A servo motor bolts to its machine by this part, which also holds the shaft's front bearing. Datum: centre of the mounting face, z toward the output.

- Machine: 130 mm square flange, pilot 110 h7 x 3 mm, four M8 screws on a 145 mm circle at 45°. Nothing else may stand in front of z = 0 outside the pilot.
- Bearing 6206 (62 mm outside, 16 wide), front face at z = -8; 1,823 N radial, 490 N thrust inward.
- Bearing cover: 89 mm disc, back of its rim at z = -4.75, front at 2.75. Four M4 screws on a 76.5 mm circle at 45° reach z = -11.75. A 62 x 2 O-ring seals it.
- Frame: face at z = -17.5, bore 119 mm, M5 threads on a 137 mm circle at 30° and every 90° on, 3 mm dowel at (54, 37.8) standing out 4 mm.
- Winding starts at z = -26.5, outside 81 mm diameter.
- IP67 joints; 20,000 a year.

The mounting flange is 12 mm thick, and pressure casting would trap porosity there. I use a gravity die and A356, then turn the fits from both sides.

Bearing load goes from a central boss through a 5.5 mm web and eight ribs to the rim. The bearing stops on a 3 mm lip with a 56 mm opening. Behind the winding's limit the boss stays slim, under 70 mm, and ends at z = -27, inside the coils.

The 90 mm recess lets the cover sit below the pilot's end. A step round the bearing bore, 1.35 mm deep and 2.7 wide, holds its O-ring. The cover's M4 holes are blind, so they open no leak path.

Four notches, 8 mm deep, sink the M5 heads and spring washers, 6.6 mm together, below the mounting face. The 118.96 mm spigot centres the frame and carries an O-ring groove. The dowel hole is 3.1 mm, free on the frame's pin. The bracket isn't painted; all its faces stay bare aluminium.

The model, in build123d:

```python
"""Front bracket."""

import functools
import math
from build123d import *

FLANGE, FLANGE_T, FLANGE_CORNER_D, FLANGE_CORNER_R, FLANGE_BLEND = 130, 12, 165, 5, 1.5
PILOT_D, PILOT_H = 110, 3
MOUNT_PCD, MOUNT_D = 145, 9
BODY, ARM_W, RELIEF_R, ARM_R = 129.5, 83, 12, 1.2
FRONT_L = 17.5
FRAME_Z = -FRONT_L
TIE_PCD, TIE_ANGLE = 137, 30
NOTCH_W, NOTCH_DEPTH = 13.4, 8
FRONT_BORE = 119
SPIGOT_L, SPIGOT_WALL = 5.5, 3.5
DOWEL_D = 3
DOWEL_DEPTH = 5
DOWEL_AT = (54, 37.8)
DOWEL_PRESS, DOWEL_SLIP_D = 0.01, 3.1  # each pin is tight in one piece and free in the other
CORNER_CORE_D, CORNER_CORE_AT = 7.5, (57, -34.5)  # lightens the brackets' corners
GRAVITY_STOCK = 1
DRAFT, CORE_DRAFT, CAST_R, RIB_W = 1, 3, 1, 3
LEAD_IN, SLIP = 0.5, 0.04
GLAND_DEPTH = 1.2
GLAND_W = 2
GLAND_AT = 1.5
PITCH = {2.5: 0.45, 3: 0.5, 4: 0.7, 5: 0.8}
CLEAR = {2.5: 2.9, 3: 3.4, 4: 4.5, 5: 5.5}
DRILL_POINT, MOUTH = 140, 0.3
COVER_TAP = (4, 8.5, 11)
FRONT_BEARING = (30, 62, 16, 40.3)
FRONT_BEARING_Z = -8
FRONT_BOSS_D, FRONT_LIP_D, FRONT_LIP_T, FRONT_WEB_Z, FRONT_RIB_Z = 71, 56, 3, -10.5, -20
SCREW_BOSS_D = 9
COVER_SEAT_Z = -5
COVER_RECESS_D = 90
COVER_GLAND_DEPTH = 1.35
COVER_GLAND_W = 2.7
COVER_PCD = 76.5
PAD_W = 56
POWER_X = -13.5


def spun(point, angle):
    return tuple(Vector(*point).rotate(Axis.Z, angle))[:2]


def ring_of(point, count, start=0):
    return [spun(point, start + 360 * k / count) for k in range(count)]


def slope(angle):
    return math.tan(math.radians(angle))


MOUNTS = ring_of((MOUNT_PCD / 2, 0), 4, 45)
TIES = ring_of((TIE_PCD / 2, 0), 4, TIE_ANGLE)
CORNER_CORES = ring_of(CORNER_CORE_AT, 4)
COVER_SCREWS = ring_of((COVER_PCD / 2, 0), 4, 45)


def facing_back(z):
    return Plane((0, 0, z), x_dir=(1, 0, 0), z_dir=(0, 0, -1))


def section(points):
    """A closed outline of (radius, z) or (radius, z, corner radius), to revolve."""
    with BuildSketch(Plane.XZ) as sketch:
        with BuildLine():
            Polyline([p[:2] for p in points], close=True)
        make_face()
        for r, z, radius in (p for p in points if len(p) > 2):
            fillet(sketch.vertices().sort_by_distance((r, z, 0))[0], radius)
    return sketch.sketch


def outside_of(contour, clear):
    """What the lathe takes off round a contour that starts on the end face and runs back and outward."""
    (r0, z0), (_, z1) = contour[0][:2], contour[-1][:2]
    past = z0 + math.copysign(clear, z0 - z1)
    return section([(r0, past), *contour, (FLANGE, z1), (FLANGE, past)])


def inside_of(contour, clear=0):
    """What the lathe takes out of a bore whose contour starts at the mouth."""
    (r0, z0), (_, z1) = contour[0][:2], contour[-1][:2]
    past = z0 + math.copysign(clear, z0 - z1)
    return section([(0, past), *([(r0, past)] if clear else []), *contour, (0, z1)])


def gland(d, z0, z1, way=-1):
    """An O-ring's groove in a spigot of diameter d, or with way = 1 in a bore."""
    floor, mouth = d / 2 + way * GLAND_DEPTH, d / 2 - way * LEAD_IN
    return section([(floor, z0), (mouth, z0), (mouth, z1), (floor, z1)])


def drafted(d, tip, root, draft=CORE_DRAFT, radius=0, blend=0):
    """A cast boss or core pin: diameter d at z = tip, growing toward z = root, with a radius at the tip and a blend into the face at its root."""
    wide, sunk = d / 2 + abs(root - tip) * slope(draft), root + math.copysign(0.2, root - tip)
    foot = [(wide, root, blend), (wide + blend, root), (wide + blend, sunk), (0, sunk)] if blend else [(wide, root), (0, root)]
    with BuildPart() as pin:
        revolve(section([(0, tip), (d / 2, tip, radius) if radius else (d / 2, tip), *foot]), Axis.Z)
    return pin.part


def cored(outline, depth, draft=CORE_DRAFT, radius=CAST_R):
    """The die steel that forms a pocket: it narrows from its outline and has a rounded floor."""
    with BuildPart() as steel:
        for face in outline.faces():
            extrude(face, amount=depth, taper=draft)
        if radius:
            fillet(steel.edges().group_by(Axis(face.center(), face.normal_at()))[-1], radius)
    return steel.part


def hole(d, depth, thread=None, flat=False):
    """A drilled hole from z = 0 down, with a chamfered mouth; thread: (diameter, depth) at its top; flat: without the drill's point."""
    wide, deep = thread or (d, None)
    steps = [(wide / 2, -deep), (d / 2, -deep)] if thread and deep < depth else []
    bottom = d / 2 if steps else wide / 2
    point = 0 if flat else d / 2 / slope(DRILL_POINT / 2)
    with BuildPart() as tool:
        revolve(section([(0, 0), (wide / 2 + MOUTH, 0), (wide / 2, -MOUTH), *steps, (bottom, -depth), (0, -depth - point)]), Axis.Z)
    return tool.part


def tapped(size, deep, drilled):
    return hole(size - PITCH[size], drilled, (size, deep))


def dowel_hole(tight):
    return hole(DOWEL_D - DOWEL_PRESS if tight else DOWEL_SLIP_D, DOWEL_DEPTH)


def cove(plane, radius):
    """The section of a blend in the corner between a plane's two axes; it reaches a little into both walls."""
    with BuildSketch(plane) as blend:
        with Locations((radius, radius)):
            Rectangle(radius + 0.2, radius + 0.2, align=(Align.MAX, Align.MAX))
            Circle(radius, mode=Mode.SUBTRACT)
    return blend.sketch


def corners_of(sketch):
    """The vertices at which a sketch's outline doesn't run on smoothly."""
    ends = [(e @ end, e % end) for e in sketch.edges() for end in (0, 1)]
    ways = [(v, [way for at, way in ends if (at - v.center()).length < 1e-5]) for v in sketch.vertices()]
    return [v for v, (a, b) in ways if abs(a.dot(b)) < 0.999]


def body_outline(plane, grow=0, pad=0):
    """The body's cross shape, relieved behind the four mounting screws; pad: the height of a pad toward +y, which this part doesn't have."""
    with BuildSketch(plane) as outline:
        Rectangle(BODY + 2 * grow, ARM_W + 2 * grow)
        Rectangle(ARM_W + 2 * grow, BODY + 2 * grow)
        fillet(outline.vertices().sort_by_distance((0, 0, 0))[:4], RELIEF_R - grow)
        if pad:
            with Locations((POWER_X, (pad + BODY / 2 - 1) / 2 * plane.y_dir.Y)):
                Rectangle(PAD_W, pad - BODY / 2 + 1)
        fillet(corners_of(outline), ARM_R + grow)
    return outline.sketch


def sectors(plane, inner, outer, ribs, bosses=(), radius=2.5):
    """The fields between radial ribs and screw bosses."""
    with BuildSketch(plane) as fields:
        Circle(outer)
        Circle(inner, mode=Mode.SUBTRACT)
        for angle in ribs:
            Rectangle(outer + 1, RIB_W, rotation=angle, align=(Align.MIN, Align.CENTER), mode=Mode.SUBTRACT)
        for x, y in bosses:
            with Locations((x / 2, y / 2)):
                SlotCenterToCenter(math.hypot(x, y), SCREW_BOSS_D, rotation=math.degrees(math.atan2(y, x)), mode=Mode.SUBTRACT)
        fillet(corners_of(fields), radius)
    return fields.sketch


FRONT_SPIGOT_D = FRONT_BORE - SLIP
FRONT_SEAT_Z, COVER_GLAND_Z = FRONT_BEARING_Z - FRONT_BEARING[2], COVER_SEAT_Z - COVER_GLAND_DEPTH
FRONT_PILOT = [(COVER_RECESS_D / 2 - 2, PILOT_H), (PILOT_D / 2 - LEAD_IN, PILOT_H), (PILOT_D / 2, PILOT_H - LEAD_IN), (PILOT_D / 2, 0, 0.4), (FLANGE_CORNER_D / 2 + 1, 0)]
FRONT_BORES = [(COVER_RECESS_D / 2 + MOUTH, PILOT_H), (COVER_RECESS_D / 2, PILOT_H - MOUTH), (COVER_RECESS_D / 2, COVER_SEAT_Z, 0.4),
               (FRONT_BEARING[1] / 2 + COVER_GLAND_W, COVER_SEAT_Z), (FRONT_BEARING[1] / 2 + COVER_GLAND_W, COVER_GLAND_Z),
               (FRONT_BEARING[1] / 2 + MOUTH, COVER_GLAND_Z), (FRONT_BEARING[1] / 2, COVER_GLAND_Z - MOUTH),
               (FRONT_BEARING[1] / 2, FRONT_SEAT_Z), (FRONT_LIP_D / 2 - 1, FRONT_SEAT_Z)]
FRONT_SPIGOT = [(FRONT_SPIGOT_D / 2 - LEAD_IN, FRAME_Z - SPIGOT_L), (FRONT_SPIGOT_D / 2, FRAME_Z - SPIGOT_L + 1), (FRONT_SPIGOT_D / 2, FRAME_Z), (FLANGE_CORNER_D / 2 - 4, FRAME_Z)]
FRONT_GLAND = (FRAME_Z - GLAND_AT, FRAME_Z - GLAND_AT - GLAND_W)


def flange_blend():
    """The blend from the flange's back into one of the body's four reliefs."""
    arm, end = ARM_W / 2, BODY / 2 - ARM_R
    with BuildPart() as blend:
        with BuildLine(Plane.XY.offset(-FLANGE_T)) as relief:
            FilletPolyline((end, arm), (arm, arm), (arm, end), radius=RELIEF_R)
        sweep(cove(Plane((end, arm, -FLANGE_T), x_dir=(0, 1, 0), z_dir=(-1, 0, 0)), FLANGE_BLEND), relief.line)
    return blend.part


@functools.cache
def cast_front_bracket():
    """As it leaves the die, which parts behind the flange."""
    room = FRONT_BORE / 2 - SPIGOT_WALL
    end = FRONT_SEAT_Z - FRONT_LIP_T
    with BuildPart() as casting:
        with BuildSketch(Plane.XY.offset(-FLANGE_T)) as flange:
            Rectangle(FLANGE, FLANGE)
            Circle(FLANGE_CORNER_D / 2, mode=Mode.INTERSECT)
            fillet(flange.vertices(), FLANGE_CORNER_R)
        extrude(amount=FLANGE_T + GRAVITY_STOCK, taper=DRAFT)
        extrude(body_outline(facing_back(-FLANGE_T), grow=0.1), amount=FRONT_L - FLANGE_T + GRAVITY_STOCK, taper=DRAFT)
        with PolarLocations(0, 4):
            add(flange_blend())
        add(drafted(PILOT_D + 2 * GRAVITY_STOCK, PILOT_H + GRAVITY_STOCK, GRAVITY_STOCK, blend=CAST_R))
        add(drafted(FRONT_BORE + 2 * GRAVITY_STOCK, FRAME_Z - SPIGOT_L, FRAME_Z - GRAVITY_STOCK, DRAFT, blend=CAST_R))
        # the inside: a bearing boss, tied to the rim by eight ribs
        add(drafted(2 * room, FRONT_RIB_Z, end, radius=0.5), mode=Mode.SUBTRACT)
        add(drafted(FRONT_BOSS_D - 2, end, FRONT_RIB_Z, radius=CAST_R))
        add(cored(sectors(Plane.XY.offset(FRONT_RIB_Z), FRONT_BOSS_D / 2, room - 0.7, range(0, 360, 45), COVER_SCREWS), FRONT_WEB_Z - FRONT_RIB_Z), mode=Mode.SUBTRACT)
        with Locations(CORNER_CORES):
            add(drafted(CORNER_CORE_D - 1.4, -4, FRAME_Z - 2, radius=CAST_R), mode=Mode.SUBTRACT)
        # cover recess and bearing seat, cored
        add(drafted(COVER_RECESS_D - 3 * GRAVITY_STOCK, COVER_SEAT_Z + GRAVITY_STOCK, PILOT_H + 2, 2, CAST_R), mode=Mode.SUBTRACT)
        add(drafted(FRONT_BEARING[1] - 3 * GRAVITY_STOCK, FRONT_SEAT_Z + GRAVITY_STOCK, 0, 1.5, CAST_R), mode=Mode.SUBTRACT)
        add(drafted(FRONT_LIP_D, end, FRONT_SEAT_Z + 2), mode=Mode.SUBTRACT)
        # notches for the body screws, open to the sides
        with BuildSketch(facing_back(GRAVITY_STOCK)) as notches:
            with PolarLocations(0, 4):
                with Locations((TIES[0][0] + NOTCH_W / 2, -TIES[0][1])):
                    SlotOverall(2 * NOTCH_W, NOTCH_W)
        extrude(amount=NOTCH_DEPTH + GRAVITY_STOCK, taper=CORE_DRAFT, mode=Mode.SUBTRACT)
        with Locations(MOUNTS):
            add(drafted(MOUNT_D - 3, -FLANGE_T, 2, 2), mode=Mode.SUBTRACT)
    return casting.part


with BuildPart() as bracket:
    add(cast_front_bracket())
    revolve(outside_of(FRONT_PILOT, 2), Axis.Z, mode=Mode.SUBTRACT)
    revolve(inside_of(FRONT_BORES, 2), Axis.Z, mode=Mode.SUBTRACT)
    revolve(outside_of(FRONT_SPIGOT, 1), Axis.Z, mode=Mode.SUBTRACT)
    revolve(gland(FRONT_SPIGOT_D, *FRONT_GLAND), Axis.Z, mode=Mode.SUBTRACT)
    with Locations(MOUNTS):
        add(hole(MOUNT_D, FLANGE_T, flat=True), mode=Mode.SUBTRACT)
    with Locations([(*p, -NOTCH_DEPTH) for p in TIES]):
        Cylinder(CLEAR[5] / 2, 2 * FRONT_L, mode=Mode.SUBTRACT)
    with Locations([(*p, COVER_SEAT_Z) for p in COVER_SCREWS]):
        add(tapped(*COVER_TAP), mode=Mode.SUBTRACT)
    with Locations(Location((*DOWEL_AT, FRAME_Z), (180, 0, 0))):
        add(dowel_hole(tight=False), mode=Mode.SUBTRACT)

result = bracket.part
```
